A butterfly valve's iron disc needs a separate sealing edge that stays smooth in water at up to 50 °C. Datum: a point on the disc's axis, 48 mm behind the seat's plane; x points to the seat.

The disc offers a land of 450.16 mm from a shoulder at x = 37 mm to its front at x = 60 mm. The shoulder is 470 mm across. An O-ring at x = 48 mm stands 0.75 mm proud of the land. Twelve M4 screws on a 460 mm circle come through the shoulder and reach 7 mm past it. The ring goes on from the front, warmed by no more than 60 K.

The rubber seat's lip is 467.7 mm inside at x = 47.7 mm and wants about 1.4 mm of overlap all round. The disc turns 90° about an upright axis 3 mm beside the datum, so either edge meets the lip. Test pressure is 11 bar from both sides. We build 400 a year.

The lip has to slide over this ring on every stroke, so its outside is part of a sphere about the datum. Overlap and seat position give the radius: √(235.2² + 47.7²) = 240 mm.

Both edges ramp down over 3.5 mm to about 2 mm inside the sphere. That is more than the overlap, so they lead under the lip instead of cutting it. Each ramp blends into the sphere with a 6 mm radius.

I turn it from 304, which needs no coating that the lip could wear off. The bore is 450.00 mm, a shrink of 0.16 mm; 60 K of warming opens it by 450 × 17e-6 × 60 = 0.46 mm. A 3 mm lead-in, 1.2 mm high, carries the back edge over the O-ring.

Pressure from behind pushes the ring forward with π × (235.15² - 225²) × 1.1 = 16 kN, or 1.3 kN on each M4 screw. The threads are 9 mm deep for screws that reach 7 mm.

The part in CadQuery (millimetres):

```python
"""Disc rim."""

from math import sqrt
import cadquery as cq

SEAT_X = 48
BALL_R = 240
DISC_FRONT = 60
RIM_FROM = 37
RIM_BORE = 450
RIM_RAMP, RIM_BLEND, RIM_NOSE_R, RIM_EDGE = 3.5, 6, 230, 1  # both edges ramp down under the seat's lip: length, blend into the sphere, radius and rounding at the front
RIM_MOUTH = 3, 1.2  # lead-in for the O-ring: length, rise
RIM_STOP_R = 235
PITCH = {2: 0.4, 2.5: 0.45, 3: 0.5, 4: 0.7, 5: 0.8, 6: 1, 8: 1.25, 10: 1.5, 12: 1.75, 20: 2.5}  # ISO 261

RIM_SCREWS = 230, 15, 360, 12  # 10 bar push the rim off its shoulder with 15 kN
RIM_TAPS = 4, 9


def tap(d, depth):
    """Blind coarse thread along +Z, drilled three pitches deeper."""
    core, floor = (d - PITCH[d]) / 2, depth + 3 * PITCH[d]
    return (
        cq.Workplane("XZ")
        .polyline([(0, 0), (d / 2, 0), (d / 2, depth), (core, depth), (core, floor), (0, floor + 0.6 * core)])
        .close()
        .revolve(360, (0, 0), (0, 1))
        .val()
    )


def on_ball(x):
    return x, sqrt(BALL_R**2 - x**2)


def blend(corner, end):
    """The rounding between the sphere and a ramp: its points on the sphere, midway and on the ramp."""
    corner, end = cq.Vector(*corner), cq.Vector(*end)
    along = (end - corner).normalized()
    inward = cq.Vector(along.y, -along.x) * (1 if along.x > 0 else -1)
    level = corner.dot(inward) + RIM_BLEND
    centre = inward * level - along * sqrt((BALL_R - RIM_BLEND) ** 2 - level**2)
    points = (
        centre * (BALL_R / (BALL_R - RIM_BLEND)),
        centre + (corner - centre).normalized() * RIM_BLEND,
        centre - inward * RIM_BLEND,
    )
    return [(p.x, p.y) for p in points]


back, front, r = on_ball(RIM_FROM + RIM_RAMP), on_ball(DISC_FRONT - RIM_RAMP), RIM_BORE / 2
back_ball, back_mid, back_ramp = blend(back, (RIM_FROM, RIM_STOP_R))
front_ball, front_mid, front_ramp = blend(front, (DISC_FRONT, RIM_NOSE_R))

rim = (
    cq.Workplane("XY")
    .moveTo(*back_ball)
    .threePointArc(on_ball(SEAT_X), front_ball)
    .threePointArc(front_mid, front_ramp)
    .lineTo(DISC_FRONT, RIM_NOSE_R)
    .lineTo(DISC_FRONT, r)
    .lineTo(RIM_FROM + RIM_MOUTH[0], r)
    .lineTo(RIM_FROM, r + RIM_MOUTH[1])
    .lineTo(RIM_FROM, RIM_STOP_R)
    .lineTo(*back_ramp)
    .threePointArc(back_mid, back_ball)
    .close()
    .revolve(360, (0, 0), (1, 0))
    .faces(">X")
    .edges(cq.selectors.RadiusNthSelector(-1))
    .fillet(RIM_EDGE)
)

thread = tap(*RIM_TAPS)
taps = (
    cq.Workplane("YZ", origin=(RIM_FROM, 0, 0))
    .polarArray(*RIM_SCREWS)
    .eachpoint(lambda place: thread.moved(place), useLocalCoordinates=True)
)

result = rim.cut(taps)
```
